- First gear of a servo's reducer, fixed on the shaft of a small DC motor. Datum: end face of the motor's front boss, z along the shaft.
- Shaft: 0.8 mm, with a straight knurl 0.87 mm over its crests from z 0.1 to 1.4.
- Driven wheel: 41 teeth, module 0.3, 20°, profile shift −0.5, 12.6 mm across, axis 7.35 mm away. Its face runs from z 0.25 to 1.05, and it can float up by 0.25 mm.
- Reduction in this mesh: 5.125:1.
- It turns in a pocket 3.5 mm across that ends at z 1.6.
- 2.25 mN m at stall, up to 20,000 rpm, greased.
- The shop cuts nothing finer than module 0.3.
- 50,000 a year.

41 teeth at 5.125:1 leave 8 for the pinion. At 20° so few teeth are badly undercut, so the profile is shifted out by 0.5 module, close to the 0.53 that would remove the undercut altogether. That thins the tips. With a full addendum the teeth would run to a point, so I cut the addendum to 0.85 module. The outside becomes 3.21 mm, which clears the pocket by 0.14 mm a side.

Free-cutting brass suits bar turning and hobbing, and its 0.8 mm bore lets the knurl bite without glue. Between bore and tooth root 0.57 mm of metal remains. The tooth force is only 2.25 / 1.2 = 1.9 N.

A length of 1.3 mm uses the whole knurl and still covers the wheel's face when the wheel floats up.

The part in CadQuery (millimetres):

```python
"""Motor pinion. Its lower end is z = 0 here, which is z 0.1 from the end face of the motor's boss."""

import math
import cadquery as cq

MESH_1 = (8, 41, 0.3, 0.5, 0.85, 1.0, 0.04)
PRESSURE_ANGLE = 20.0


def pinion_tip_r(mesh):
    return (mesh[0] / 2 + mesh[3] + mesh[4]) * mesh[2]


PINION_L = 1.3
PINION_BORE_D = 0.8


def polar(r, angle):
    return (r * math.cos(math.radians(angle)), r * math.sin(math.radians(angle)))


def spur(teeth, module, shift, tip, backlash, first, z):
    """Involute teeth with round roots at height z; one tooth points along the angle first."""
    alpha, r = math.radians(PRESSURE_ANGLE), module * teeth / 2
    base, root = r * math.cos(alpha), r - module * (1.25 - shift)
    foot = max(base, root + 0.2 * module)
    thick = module * (math.pi / 2 + 2 * shift * math.tan(alpha)) - backlash / 2

    def flank(radius, at, side):
        roll = math.acos(base / radius)
        half = thick / (2 * r) + math.tan(alpha) - alpha - math.tan(roll) + roll
        return polar(radius, at + side * math.degrees(half))

    step, mid = 360 / teeth, (foot + tip) / 2
    outline = cq.Workplane("XY", origin=(0, 0, z)).moveTo(*flank(foot, first, -1))
    for k in range(teeth):
        a = first + k * step
        outline = (
            outline.threePointArc(flank(mid, a, -1), flank(tip, a, -1))
            .threePointArc(polar(tip, a), flank(tip, a, 1))
            .threePointArc(flank(mid, a, 1), flank(foot, a, 1))
            .threePointArc(polar(root, a + step / 2), flank(foot, a + step, -1))
        )
    return outline.close()


def pinion(mesh, toward, z):
    """The small gear of a mesh, with a tooth toward its wheel."""
    return spur(mesh[0], mesh[2], mesh[3], pinion_tip_r(mesh), mesh[6], toward, z)


result = (
    pinion(MESH_1, 0, 0)
    .extrude(PINION_L)
    .faces(">Z")
    .workplane(origin=(0, 0, 0))
    .hole(PINION_BORE_D)
)
```
